- **Job:** the turning body of a belt idler roller. It carries an elastic cover and turns on two bearings round a fixed shaft.
- **Datum:** the axis and mid-length.
- **Bearings:** two 6004, 42 mm across (0 / -0.011), 12 mm wide, corners 0.6 mm, outer faces at ±115 mm. Internal play is 0.013 to 0.028 mm. Inward thrust may reach the outer rings only: their faces start at 37.4 mm across, and an abutment bore may be 38.8 mm at most.
- **Cover:** polyurethane, poured round this part. It finishes at 60 mm across, with ends at ±115 mm, and needs at least 5 mm of thickness.
- **Loads:** 2,000 N across the belt, up to 1,111 N at a bearing, fixed in direction while the part turns; 100 N endwise on the cover, either way. Sag under 0.1 mm.
- **Limits:** under 0.5 kg; -10 to 60 °C.
- **Quantity:** 2,000 a year.

The mass limit rules out steel: this shape would weigh 1.15 kg, against 0.40 kg in aluminium 6061-T6. It is turned from extruded tube whose 38 mm bore stays as supplied and forms both bearing shoulders, inside the 37.4 to 38.8 mm window.

An outside of 48 mm leaves 3 mm of metal round the seats and 6 mm for the cover. Taken as a point load at mid-span on a tube 47 mm across, the size at the grooves, 2,000 N sags it 0.06 mm, shear included.

The outer rings turn under a fixed load, so they must not creep. Warming to 60 °C frees 0.019 mm, so the seats are bored to 41.97 mm, 0.030 mm under the bearing's nominal size. By the press fit alone, the loosest could creep above 32 °C: it starts with 0.006 mm of grip and is 0.013 mm slack at 60 °C. Both bearings are therefore pressed in with a thin film of retaining compound in the seats, rated for steel in aluminium at 60 °C and for gaps of at least 0.02 mm. Seats and outer rings are degreased first, and the compound is kept out of the bearings and cures before the roller runs. Each seat is 12 mm deep, which sets the bearing flush, with a 0.5 mm corner radius to clear the bearing's corner and a 30-degree lead-in for pressing.

Ten grooves between the seats, 3 mm wide and 0.5 mm deep, key the cover endwise.

The model, in FreeCAD:

```python
"""Core. Aluminium tube with a bearing seat in each end and shallow grooves under the cover."""

import math

import FreeCAD as App
import Part
from FreeCAD import Vector

LENGTH = 230
BEARING_D = 42
BEARING_W = 12
CORE_D = 48
CORE_BORE = 38  # leaves shoulders that touch the outer rings only
INTERFERENCE = 0.03  # with retaining compound, holds the turning outer rings in the thin aluminium wall; leaves the balls play
SEAT_D = BEARING_D - INTERFERENCE  # housing seat for 6004, 42 P7 (ISO 286)
SEAT_CORNER = 0.5  # clears the bearing's corner
LEAD_W = 0.3  # lead-in for pressing, a side
LEAD_ANGLE = 30  # to the axis
GROOVES = 10  # key the cover against side thrust, between the seats
GROOVE_PITCH = 20
GROOVE_W = 3
GROOVE_D = 47

lead_h = LEAD_W / math.tan(math.radians(LEAD_ANGLE))
shoulder_z = LENGTH / 2 - BEARING_W

# Half section as (radius, z): up the outside, then down the inside
outside = [(CORE_D / 2, -LENGTH / 2)]
for i in range(GROOVES):
    z = (i - (GROOVES - 1) / 2) * GROOVE_PITCH
    outside += [
        (CORE_D / 2, z - GROOVE_W / 2),
        (GROOVE_D / 2, z - GROOVE_W / 2),
        (GROOVE_D / 2, z + GROOVE_W / 2),
        (CORE_D / 2, z + GROOVE_W / 2),
    ]
outside.append((CORE_D / 2, LENGTH / 2))

seat = [
    (SEAT_D / 2 + LEAD_W, LENGTH / 2),
    (SEAT_D / 2, LENGTH / 2 - lead_h),
    (SEAT_D / 2, shoulder_z),
    (CORE_BORE / 2, shoulder_z),
]
inside = seat + [(r, -z) for r, z in reversed(seat)]

points = [Vector(r, 0, z) for r, z in outside + inside]
section = Part.Face(Part.makePolygon(points + points[:1]))
core = section.revolve(Vector(0, 0, 0), Vector(0, 0, 1), 360)

# Corners between the seats and their shoulders
corners = [
    e for e in core.Edges
    if isinstance(e.Curve, Part.Circle)
    and abs(e.Curve.Radius - SEAT_D / 2) < 1e-4
    and abs(abs(e.Curve.Center.z) - shoulder_z) < 1e-4
]
core = core.makeFillet(SEAT_CORNER, corners)

result = core
Part.show(result)
```
